Design the housing over a robot vacuum's brush roller. Datum: robot's centre on the floor; x right, y forward, z up.

- Roller: 40 mm across its free bristles, which the floor bends back by 1 mm; axis y −35, z 19, x −72 to 71. To come out, it first slides 5 mm left with its bearing block, off the drive's square.
- Left bearing block: 12 × 12 mm, x −84 to −73. Right drive boss: 14 mm across, x 73 to 77.
- It stands on the chassis floor, z 12.5. Posts, 6.4 mm with 2.3 mm holes, rise to z 20 at (−78, −4.5), (18, −4.5) and (−88, −49.5).
- Behind, a bulkhead at y −57 has the dirt port: 110 mm wide, z 24 to 40.
- A removable guard has four 8 mm hooks at x ±67: two catch at y −13, z 23.5, and two in the bulkhead.
- The air duct needs two screw points at (±64, −44), z 54.

Keep inside x −97 to 77. The 60 mm fan is centred at (−22, 21). Suction is 1,200 Pa; grit flies. 60,000 a year.

The tray has to steer dirt to the port and hold several neighbours in place, which suits one ABS moulding with 2 mm walls.

Its roof is at z 41 and its front wall at y −13, each about 2 mm outside the roller's 40 mm circle. A 16 mm radius joins them and turns the air back toward the port. The back is open and trimmed to the bulkhead. Suction presses on the roof with 0.0012 × 153 × 44 = 8 N, which the curved shell takes easily.

Three cups, 7 mm inside at their mouths, drop over the chassis posts and locate the tray, with a screw through each. Two bosses on the roof rise to z 54 for the duct.

A pocket 12.7 mm wide houses the bearing block, with 6 mm to spare on the left for the roller's slide, and a 14.2 mm notch lets the drive boss in. Two windows, 9 × 3.6 mm, catch the guard's front hooks; a slide in the mould forms them. The end walls lean 3° because the mould's halves shut along them.

The part in build123d (millimetres):

```python
"""Brush tray."""

import math
from build123d import *

SIDES = (1, -1)  # right, left
STOUT = 2.5
WALL = 2
DRAFT, RIB_DRAFT, SHUT_DRAFT = 1, 0.6, 3  # the last where steel shuts on steel
COVE = WALL / 2
BELLY = 10
FLOOR = BELLY + STOUT
PILOT = 2.3
CLEAR = 3.2
BOSS = 6.4
ROLLER_Y = -35
ROLLER_R = 19
TRAY_X, TRAY_HALF, TRAY_ROOF, TRAY_POCKET_X = (-78.5, 74.6), 22, 41, -90.6
TRAY_FEET, LOW_BOSS = [(-78, -4.5), (18, -4.5), (-88, -49.5)], 20
CAP_W = 12
BELT_BOSS_D = 14
HOOK_X = 67
HOOK_W = 8
HOOK_Z = 23.5
DUCT_Z = 54
DUCT_SCREWS = [(64, -44), (-64, -44), (14, 21)]
BULKHEAD_Y = (-60, -57)


def polar(r, angle, at=(0, 0)):
    return at[0] + r * math.cos(math.radians(angle)), at[1] + r * math.sin(math.radians(angle))


def lean(height, draft=DRAFT):
    return height * math.tan(math.radians(draft))


def rect(x0, x1, y0, y1, r=0):
    with BuildSketch() as sketch:
        with Locations(((x0 + x1) / 2, (y0 + y1) / 2)):
            Rectangle(abs(x1 - x0), abs(y1 - y0))
        if r:
            fillet(sketch.vertices(), r)
    return sketch.sketch


def rects(w, h, places, r=0):
    return [rect(x - w / 2, x + w / 2, y - h / 2, y + h / 2, r) for x, y in places]


def discs(d, places=((0, 0),)):
    with BuildSketch() as sketch:
        with Locations(*places):
            Circle(d / 2)
    return sketch.sketch


def outline(points, r=0, corners=None):
    """A closed outline through the points; one with a third value is the middle of an arc. r rounds the corners that are named, or all."""
    ring = [*points, points[0]]
    edges = [Edge.make_three_point_arc(a, b[:2], ring[k + 2]) if len(b) > 2 else Edge.make_line(a, b) for k, (a, b) in enumerate(zip(ring, ring[1:])) if len(a) == 2]
    with BuildSketch() as sketch:
        add(Face(Wire(edges)))
        if r:
            fillet(nearest(sketch.vertices(), corners) if corners else sketch.vertices(), r)
    return sketch.sketch


def nearest(shapes, places):
    return [shapes.sort_by_distance(place)[0] for place in places]


ALONG_X = Plane.YZ  # sketch (y, z), heights along x
ALONG_Y = Plane(origin=(0, 0, 0), x_dir=(0, 0, 1), z_dir=(0, 1, 0))  # sketch (z, x), heights along y


def level(shape, z):
    """The edges that lie flat at a height."""
    return shape.edges().filter_by(lambda edge: all(abs((edge @ t).Z - z) < 0.001 for t in (0, 0.5, 1)))


def footed(solid, plan, floor, r):
    """An upright solid with a radius round its foot, on a patch of the floor that it stands in."""
    floor -= math.copysign(0.02, floor)  # the radius runs out just under the floor's face
    whole = solid.fuse(Solid.extrude(Face(plan.outer_wire().offset_2d(r + 0.2, Kind.INTERSECTION)), (0, 0, floor))).solid()
    return whole.fillet(r, level(whole, floor).filter_by(lambda edge: plan.distance_to((edge @ 0.5) - (0, 0, floor)) < 0.1))


def pad(sketches, z0, z1, draft=0, mode=Mode.ADD, on=Plane.XY, r=0, foot=None):
    """Extrudes sketches from z0 to z1; with draft they narrow toward z1, and r rounds their edges there. foot: the height of the floor that they rise from, and their radius on it."""
    plans = [face for s in (sketches if isinstance(sketches, list) else [sketches]) for face in s.faces()]
    solids = [Solid.extrude(plan, (0, 0, z1 - z0)) for plan in plans]
    if draft:
        solids = [s.draft([f for f in s.faces() if abs(f.normal_at().Z) < 0.5], Plane.XY, math.copysign(draft, z1 - z0)) for s in solids]
    if r:
        solids = [s.fillet(r, level(s, z1 - z0)) for s in solids]
    if foot:
        solids = [footed(s, plan, foot[0] - z0, foot[1]) for s, plan in zip(solids, plans)]
    add([on.location * Pos(0, 0, z0) * s for s in solids], mode=mode)


def pocket(sketches, z0, z1, draft=0, on=Plane.XY, r=0):
    pad(sketches, z0, z1, draft, Mode.SUBTRACT, on, r)


def turned(section, places=((0, 0),), start=0, arc=360, mode=Mode.ADD, on=Plane.XY, r=0, corners=None):
    """Revolves a section of (radius, height) points about upright axes; r rounds the corners that are named."""
    solid = revolve(Plane.XZ.location * outline(section, r, corners), Axis.Z, arc, mode=Mode.PRIVATE).solid()
    add([on.location * Pos(x, y) * Rot(0, 0, start) * solid for x, y in places], mode=mode)


def posts(places, root, top, d=BOSS, draft=RIB_DRAFT, foot=None):
    """Round bosses that are d across at their top."""
    pad(discs(d + 2 * lean(abs(top - root), draft), places), root, top, draft, foot=foot)


def bores(d, places, mouth, end, lead=0.3, draft=0):
    """Holes with a lead-in chamfer at the mouth; with draft they are d across at half their depth."""
    way, more = math.copysign(lead, end - mouth), lean(abs(end - mouth) / 2, draft)
    turned([(0, mouth), (d / 2 + more + lead, mouth), (d / 2 + more, mouth + way), (d / 2 - more, end), (0, end)], places, mode=Mode.SUBTRACT)


def pilots(d, places, mouth, end):
    """Cored holes for tapping screws."""
    bores(d, places, mouth, end, draft=RIB_DRAFT)


HOOK_WINDOWS = rects(3.6, HOOK_W + 1, [(HOOK_Z + 1.8, s * HOOK_X) for s in SIDES])


def tray_section(grow):
    front, r = ROLLER_Y + TRAY_HALF + grow, 16 + grow
    z = TRAY_ROOF + grow - r
    y = front - lean(z - FLOOR)
    return outline([(-70, FLOOR), (front, FLOOR), (y, z), (*polar(r, 46, (y - r, z)), "arc"), (y - r, z + r), (-70, z + r)])


def tray_notch():
    r = BELT_BOSS_D / 2 + 0.1
    return outline([(ROLLER_Y - r - 0.3, FLOOR - 1), (ROLLER_Y + r + 0.3, FLOOR - 1), (ROLLER_Y + r, ROLLER_R), (ROLLER_Y, ROLLER_R + r, "arc"), (ROLLER_Y - r, ROLLER_R)])


def behind_tray():
    """The bulkhead's front face and all behind it, to be extruded along x."""
    return outline([(BULKHEAD_Y[1] + lean(BELLY, RIB_DRAFT), 0), (BULKHEAD_Y[1] - lean(80, RIB_DRAFT), 80 + BELLY), (-100, 80 + BELLY), (-100, 0)])


def tray_body(grow):
    """The tray's inside, or with its wall its outside. Its ends lean, for the mould's halves shut along them."""
    with BuildPart(mode=Mode.PRIVATE) as part:
        pad(tray_section(grow), TRAY_X[0] - 3, TRAY_X[1] + 3, on=ALONG_X)
        pad(rect(TRAY_X[0] - grow, TRAY_X[1] + grow, -68, 0), FLOOR, 60, SHUT_DRAFT, Mode.INTERSECT)
        if not grow:
            ends = part.faces().filter_by(lambda face: abs(face.normal_at().X) > 0.9)
            fillet(ends.edges().filter_by_position(Axis.Z, FLOOR + 1, 60).filter_by_position(Axis.Y, BULKHEAD_Y[1], 0), COVE)
    return part.part


half = CAP_W / 2 + 0.35
with BuildPart() as part:
    add(tray_body(WALL))
    pad(rect(TRAY_POCKET_X - WALL, TRAY_X[0] + 6, ROLLER_Y - half - WALL, ROLLER_Y + half + WALL, 3.5), FLOOR, ROLLER_R + CAP_W / 2 + WALL, DRAFT, r=COVE + WALL)
    fillet(part.edges(Select.NEW).filter_by_position(Axis.Z, FLOOR + 1, TRAY_ROOF), COVE)
    pad(discs(11, TRAY_FEET), FLOOR, LOW_BOSS + WALL, DRAFT)
    pad([rect(x - 1, x + 1, y - 7.5, y - 4) for x, y in TRAY_FEET[:2]] + [rect(TRAY_FEET[2][0] + 4, TRAY_X[0] - 1, TRAY_FEET[2][1] - 1, TRAY_FEET[2][1] + 1)], FLOOR, LOW_BOSS + 1, DRAFT)
    posts(DUCT_SCREWS[:2], TRAY_ROOF + WALL - 0.5, DUCT_Z, foot=(TRAY_ROOF + WALL, COVE))
    add(tray_body(0), mode=Mode.SUBTRACT)
    pocket(rect(TRAY_POCKET_X, TRAY_X[0] + 4, ROLLER_Y - half, ROLLER_Y + half, 1.5), FLOOR, ROLLER_R + CAP_W / 2 + 0.1, DRAFT, r=COVE)
    pocket(discs(BOSS + 0.6, TRAY_FEET), FLOOR, LOW_BOSS, DRAFT)
    pocket(discs(CLEAR, TRAY_FEET), LOW_BOSS, LOW_BOSS + WALL)
    pilots(PILOT, DUCT_SCREWS[:2], DUCT_Z, TRAY_ROOF + WALL)
    pocket(tray_notch(), TRAY_X[1] - 2, TRAY_X[1] + 3, on=ALONG_X)
    pocket(HOOK_WINDOWS, ROLLER_Y + TRAY_HALF - 2, ROLLER_Y + TRAY_HALF + WALL, on=ALONG_Y)
    pocket(behind_tray(), -100, 100, on=ALONG_X)

result = part.part
```
